- Purpose: a mounting rail along each side of a robot's deck, on which users clamp accessories anywhere along its length with M6 slot nuts (slot 8).
- Datum: the centreline of a 30 mm cross rail that butts against its inner side, level with it. Distances run rearward.
- Deck: M6 screws come up from below on the rail's centreline at 50, 230 and 410 mm.
- The cross rail is joined through corner brackets with M6 slot nuts, in the inner side.
- A cover beside the rail ends 18 mm from the rail's centreline, with its underside 30 mm above the deck.
- Room along the deck: from 102 mm ahead of the datum, where a latch's keeper ends, to 500 mm behind it.
- Outdoors, rain and mud. 120 a year.

Accessories, deck screws and corner brackets all want the same M6 slot, on different sides. Standard 30 × 30 slotted profile in 6063-T6 has it on all four, so nothing has to be drilled or tapped. It also matches the cross rail's height and stays 3 mm clear of the cover.

The slots open 8.2 mm wide behind lips 2.2 mm thick, which the nuts pull against. I saw the profile to 512 mm: 72 mm ahead of the cross rail and 440 mm behind it. That takes in the last deck screw with 30 mm to spare.

The ends stay square and open, so that slot nuts can be slid in from either end. The saw's burr is brushed off by hand, and the rail is anodised against the weather.

The model, in build123d:

```python
"""Long rail. x runs rearward, with the cross rail's centreline at x = -250; y and z start from the rail's own centreline."""

from math import radians, sin, tan
from build123d import *

RAIL, RAIL_SLOT, RAIL_LIP = 30, 8.2, 2.2  # 30 x 30 profile, slot 8
RAIL_X = (-322, 190)
CUT = Mode.SUBTRACT


def across_x(x):
    """Sketch plane with y and z as its axes; it extrudes toward +x."""
    return Plane.YZ.offset(x)


def outline(corners):
    """A face from corners (x, y) or (x, y, radius)."""
    points, edges, ends = [Vector(c[0], c[1]) for c in corners], [], []
    for k, corner in enumerate(corners):
        here = points[k]
        back, on = (points[k - 1] - here).normalized(), (points[(k + 1) % len(points)] - here).normalized()
        radius, half = (corner[2] if len(corner) > 2 else 0), radians(back.get_angle(on)) / 2
        ends.append((here + back * (radius / tan(half)), here + on * (radius / tan(half))))
        if radius:
            edges.append(Edge.make_three_point_arc(ends[k][0], here + (back + on).normalized() * (radius / sin(half) - radius), ends[k][1]))
    edges += [Edge.make_line(a[1], b[0]) for a, b in zip(ends, ends[1:] + ends[:1]) if (a[1] - b[0]).length > 1e-6]
    face = Face(Wire(edges))
    return face if face.normal_at().Z > 0 else -face


def prism(plane, face, length, mode=Mode.ADD):
    extrude(plane * face, amount=length, dir=plane.z_dir, mode=mode)


def rail_section():
    half, lip = RAIL / 2, RAIL / 2 - RAIL_LIP
    flank = [(RAIL_SLOT / 2, half + 1), (RAIL_SLOT / 2, lip), (8.2, lip, 0.5), (8.2, 9.8, 0.5), (4.4, 6, 0.5)]
    with BuildSketch() as section:
        RectangleRounded(RAIL, RAIL, 2)
        with PolarLocations(0, 4):
            add(outline(flank + [(-x, *rest) for x, *rest in flank[::-1]]), mode=CUT)
        Circle(3.4, mode=CUT)
        with GridLocations(23.2, 23.2, 2, 2):
            Circle(2, mode=CUT)
    return section.face()


with BuildPart() as rail:
    prism(across_x(RAIL_X[0]), rail_section(), RAIL_X[1] - RAIL_X[0])

result = rail.part
```
